This plate closes the window at the back of the robot's base and carries every plug. Datum is the window's centre, x right and y up, seen from outside. The window is 200 × 110; six M6 threads lie at x ±112, y −55, 0 and 55. The face is flat to ±128 by ±80.

It carries:
- motor connector at (−30, −30): opening 112 × 35, M4 screws at ±65, ±16 from there
- sockets: M16 thread at (−16, 32), M20 at (76, −38)
- M20 air bulkheads at (−82, 32) and (−48, 32)
- battery holder outside: M4 at (36, 15) and (92, 15), 6 mm lead at (52, −11)
- circuit board inside, on M3 standoffs at x 7 and 89, y −2 and 48

People pull on these plugs. Indoors, IP40, 300 a year.

With nothing but openings and threads in one plane, the plate stays flat: laser-cut from S235, 4 mm thick, then drilled and tapped in a jig. Four millimetres is a full diameter of thread for the M4 screws and more for the M3, so connector, battery and board need no nuts behind.

The outline is 244 × 150 with 6 mm corners. That covers the window by 20 mm or more all round and leaves 10 mm from the M6 holes' centres to the side edges. Socket and bulkhead holes are 0.5 mm over their threads, and lock nuts hold those fittings. The motor connector's opening has 3 mm corners.

The part in build123d (millimetres):

```python
"""Connector plate."""

from collections import namedtuple
from build123d import *

CLEARANCE = {3: 3.4, 4: 4.5, 5: 5.5, 6: 6.6, 8: 9, 10: 11, 12: 13.5, 16: 17.5}
PANEL, PANEL_THICK, PANEL_SCREWS = (244, 150), 4, [(y, z) for y in (-112, 112) for z in (-55, 0, 55)]
Fitting = namedtuple("Fitting", "m pitch flats nut head bore")
SOCKET, AIR = Fitting(16, 1.5, 19, 4, 5, 12), Fitting(20, 1, 24, 5, 7, 10)  # an M12 socket, and a bulkhead for 10 mm tube
ENCODER_SOCKET = Fitting(20, 1.5, 26, 5, 20, 16)  # M23, so that the tool's lead can't go into it
MOTOR_SOCKET_AT, MOTOR_SOCKET_CUT, MOTOR_SOCKET_SCREWS = (-30, -30), (112, 35), [(x, y) for x in (-65, 65) for y in (-16, 16)]  # size 24B
ENCODER_SOCKET_AT, TOOL_SOCKET_AT, PANEL_AIR = (76, -38), (-16, 32), [(-82, 32), (-48, 32)]
BOARD_AT = (48, 23)
BOARD_HOLES = [(x, y) for x in (-41, 41) for y in (-25, 25)]
BATTERY_AT, BATTERY_SCREWS, BATTERY_LEAD, BATTERY_LEAD_D = (64, 15), [(-28, 0), (28, 0)], (-12, -26), 6


def up(z, x=0, y=0):
    return Plane((x, y, z), (1, 0, 0), (0, 0, 1))


def moved(points, by):
    return [(x + by[0], y + by[1]) for x, y in points]


def seats(plane, points=((0, 0),)):
    return [plane.location * Pos(x, y) for x, y in points]


def outline(points, radius=0):
    with BuildSketch() as sketch:
        turn = sum(a[0] * b[1] - a[1] * b[0] for a, b in zip(points, [*points[1:], points[0]]))
        Polygon(*(points if turn > 0 else points[::-1]), align=None)
        if radius:
            fillet(sketch.vertices(), radius)
    return sketch.face()


def rounded(width, height, radius, at=(0, 0)):
    return outline(moved([(-width / 2, -height / 2), (width / 2, -height / 2), (width / 2, height / 2), (-width / 2, height / 2)], at), radius)


def prism(plane, face, height, draft=0):
    """The face raised from the plane (sunk, if the height is negative), leaning in by the draft."""
    face = face if face.normal_at().Z * height > 0 else -face
    way = plane.z_dir * height
    return Solid.extrude_taper(plane * face, way, draft) if draft else Solid.extrude(plane * face, way)


def turned(plane, profile):
    """A profile of (radius, height) revolved about the plane's normal."""
    return plane * Solid.revolve(Plane.XZ * outline(profile), 360, Axis.Z)


def cut(*solids):
    add(list(solids), mode=Mode.SUBTRACT)


def sink(plane, points, profile):
    tool = turned(Plane.XY, profile)
    cut(*[place * tool for place in seats(plane, points)])


def bore(plane, d, depth, points=((0, 0),), lead=0, above=0):
    """A flat-bottomed hole, which also clears what stands above the plane."""
    mouth = [(d / 2, -lead), (d / 2 + lead, 0)] if lead else [(d / 2, 0)]
    sink(plane, points, [(0, -depth), (d / 2, -depth), *mouth, *([(d / 2 + lead, above)] if above else []), (0, above)])


PANEL_FITTINGS = {SOCKET: [TOOL_SOCKET_AT], ENCODER_SOCKET: [ENCODER_SOCKET_AT], AIR: PANEL_AIR}


def fitting_hole(fitting):
    return fitting.m + 0.5


PANEL_TAPS = {3: moved(BOARD_HOLES, BOARD_AT), 4: moved(MOTOR_SOCKET_SCREWS, MOTOR_SOCKET_AT) + moved(BATTERY_SCREWS, BATTERY_AT)}

with BuildPart() as plate:
    top = up(PANEL_THICK)
    add(prism(Plane.XY, rounded(*PANEL, 6), PANEL_THICK))
    cut(prism(Plane.XY, rounded(*MOTOR_SOCKET_CUT, 3, MOTOR_SOCKET_AT), PANEL_THICK))
    bore(top, CLEARANCE[6], PANEL_THICK, PANEL_SCREWS)
    bore(top, BATTERY_LEAD_D, PANEL_THICK, moved([BATTERY_LEAD], BATTERY_AT))
    for fitting, points in PANEL_FITTINGS.items():
        bore(top, fitting_hole(fitting), PANEL_THICK, points)
    for m, points in PANEL_TAPS.items():
        bore(top, m, PANEL_THICK, points)

result = plate.part
```
